- Shows a robot's three-digit fleet number on the right side of its control box, in digits at least 30 mm high.
- The wall is flat painted aluminium sheet. Electronics lie behind it, and it must stay watertight.
- Free height on the wall: 49 mm, between a latch's catch plate below and the start of a bend above.
- Free length: 169 mm, between two more catch plates.
- Crews brush past it, and it is washed down and stands in the sun.
- One on each robot, 12 a year.

Every extra screw hole in this wall could leak, so the plate is bonded on. That calls for something thin and flat: 1 mm 5052 sheet, laser-cut and painted yellow-orange so that dark digits stand out.

The plate is 46 mm high, which uses nearly all of the 49 mm between catch and bend. Digits of 30 mm then keep 8 mm of border above and below. At 85 mm long it holds three such digits and stays well clear of the outer catches.

The corners have a 3 mm radius. A sharp corner is where a bonded plate starts to lift, and where it would scratch a hand. There are no holes or folds.

The model, in CadQuery:

```python
"""Side number plate."""

import cadquery as cq

SIGN_T = 1

long = 85
high = 46

result = (
    cq.Workplane("XY")
    .rect(long, high)
    .extrude(SIGN_T)
    .edges("|Z")
    .fillet(3)
)
```
